- Grips the battery packs on a quadcopter's flat top plate. Two packs, 3 kg together, are strapped down on the pads.
- Eight places, all with one part: centred at y = ±46 mm from the craft's centre, with one long edge along x = ±3 mm (pad outward) or along x = ±62.5 mm (pad inward). Slots in the plate run along both lines.
- Screw heads 5.7 mm across and 1.65 mm high stand on the plate at (±63.5, ±69.4) and, between the inner and outer pads, at (±27, ±74.5). The pads must clear them, and the packs must not touch them.
- Sun, rain and cold.
- 4,800 a year.

The pad must grip, survive weather and be cheap by the thousand, so it is die-cut from EPDM sheet and stuck on. At 4 mm thick it holds the packs 2.35 mm above the screw heads before it squashes.

It is 59 mm long and 16 mm wide. The edge beside the slots is straight for 36 mm, then both ends slope away. In the outer places a square corner would land on the screw head at (63.5, 69.4); the slope passes it with just under 1 mm to spare. Both ends are alike, so the same pad fits left, right, front and rear by turning it round. The other long edge has a shallow notch either side of its middle.

The part in FreeCAD (millimetres):

```python
"""Long pad."""

import FreeCAD as App
import Part
from FreeCAD import Vector
import math

PAD_T = 4
LONG_PAD = [(0, 19, 2), (10, 30, 1.5), (13.5, 28.5, 1.5), (13.5, 18, 2), (11.5, 13, 3), (16, 6, 2)]  # half, from the straight edge inward


def outline(corners):
    """A face through corners (x, y, radius)."""
    points = [Vector(x, y, 0) for x, y, radius in corners]
    arcs = []
    for i, (x, y, radius) in enumerate(corners):
        corner = points[i]
        back = (points[i - 1] - corner).normalize()
        ahead = (points[(i + 1) % len(points)] - corner).normalize()
        half = back.getAngle(ahead) / 2
        length = radius / math.tan(half)  # from the corner to where the arc starts
        middle = (back + ahead).normalize() * (radius / math.sin(half) - radius)
        arcs.append(Part.Arc(corner + back * length, corner + middle, corner + ahead * length))

    edges = []
    for arc, following in zip(arcs, arcs[1:] + arcs[:1]):
        edges.append(arc.toShape())
        edges.append(Part.LineSegment(arc.EndPoint, following.StartPoint).toShape())
    return Part.Face(Part.Wire(edges))


def flipped(corners, sx, sy):
    return [(sx * x, sy * y, *rest) for x, y, *rest in corners]


pad = outline(LONG_PAD + flipped(LONG_PAD, 1, -1)[::-1]).extrude(Vector(0, 0, PAD_T))

result = pad
Part.show(result)
```
